Round the bend axis of a robot's wrist, a flat band of cores coils and uncoils, and its outer turns need a fixed, smooth wall and a roof. The datum is the fork's outer face. That face has a 68 mm bearing opening round the axis, and two M3 threads 39.5 mm to the rear, at heights -3.5 and +7.5 mm. The band is 1.8 mm thick and lies from +2 to +14.5 mm. It comes from a clip on the rear side and meets the wall about 60 degrees below the rear. Inside turns a drum with a floor of 28.5 mm radius and a hub 15 mm in radius, up to +14.5 mm. Over everything goes a cover with its inside at +18.5 mm, and 34 mm in radius at the face, tapering by 8 degrees, with a 5 mm round in the corner under its top; to the rear it runs on, 56 mm wide, over the threads and the clip. Forces are a few newtons; 300 a year are wanted.

The bearing opening is wider than the coil, so the wall can't stand on the fork. It has to hang from one side, and a tab does that: 4 mm thick, 19 mm wide, reaching out past the opening to both M3 screws. A one-piece part with wall, roof and tab is easy to sinter in PA12, and at this volume a mould wouldn't pay. It is tumbled for the band's sake.

The bore is 29 mm in radius, 0.5 mm more than the drum's floor. The wall is 1.5 mm thick, since the cover leaves only about 1 mm beside it at the top. The roof begins at +15 mm, 0.5 mm over the band, and is also 1.5 mm thick, with a chamfered edge under the tapering cover. It has a 25 mm hole in the middle.

The band enters by a window from 29 to 57 degrees below the rear, with rounded edges.

The model, in CadQuery:

```python
"""Coil cup. z runs out of the fork along the bend axis, and the fork's outer face is z = 44; x points to the rear and y down."""

import math
import cadquery as cq

CLEAR = {2.5: 2.9, 3: 3.4, 4: 4.5, 5: 5.5, 6: 6.6, 8: 9}
FORK_Y = (-60, 44)
COIL_Y = (46, 58.5)
DRUM_BORE_R = 12.5
CUP_R, CUP_WALL, CUP_WINDOW, COIL_PLAY = 29, 1.5, (-57, -29), 0.5  # the cup's bore, wall and window; beside the band and the drum
CUP_SCREWS, CUP_TAB = ((39.5, -3.5), (39.5, 7.5)), 4  # the cup's tab on the fork: its screws, and its thickness and rim


def polar(r, angle):
    return (r * math.cos(math.radians(angle)), r * math.sin(math.radians(angle)))


CUP_ROOF = COIL_Y[1] + COIL_PLAY
CUP_HOLES = [(x, -z) for x, z in CUP_SCREWS]


def coil_wall(radii, window, height):
    """A ring with a window, whose edges are rounded for the band."""
    start, end = -window[0], 360 - window[1]
    middle = (start + end) / 2
    return (
        cq.Workplane("XY", origin=(0, 0, FORK_Y[1]))
        .moveTo(*polar(radii[0], start))
        .lineTo(*polar(radii[1], start))
        .threePointArc(polar(radii[1], middle), polar(radii[1], end))
        .lineTo(*polar(radii[0], end))
        .threePointArc(polar(radii[0], middle), polar(radii[0], start))
        .close()
        .extrude(height)
        .edges("|Z")
        .fillet(0.45 * (radii[1] - radii[0]))
    )


outer = CUP_R + CUP_WALL
wall = coil_wall((CUP_R, outer), CUP_WINDOW, CUP_ROOF - FORK_Y[1])

roof = (
    cq.Workplane("XY", origin=(0, 0, CUP_ROOF))
    .circle(outer)
    .extrude(CUP_WALL)
    .faces(">Z")
    .edges()
    .chamfer(1)
    .faces(">Z")
    .workplane(origin=(0, 0, 0))
    .hole(2 * DRUM_BORE_R)
)

high, low = CUP_HOLES
tab = (
    cq.Workplane("XY", origin=(0, low[1] - CUP_TAB, FORK_Y[1]))
    .box(high[0] + CUP_TAB, high[1] - low[1] + 2 * CUP_TAB, CUP_TAB, centered=False)
    .edges("|Z and >X")
    .fillet(3)
    .faces(">Z")
    .workplane(origin=(0, 0, 0))
    .circle(CUP_R + CUP_WALL / 2)
    .cutThruAll()
    .pushPoints(CUP_HOLES)
    .hole(CLEAR[3])
)

result = wall.union(roof).union(tab)
```
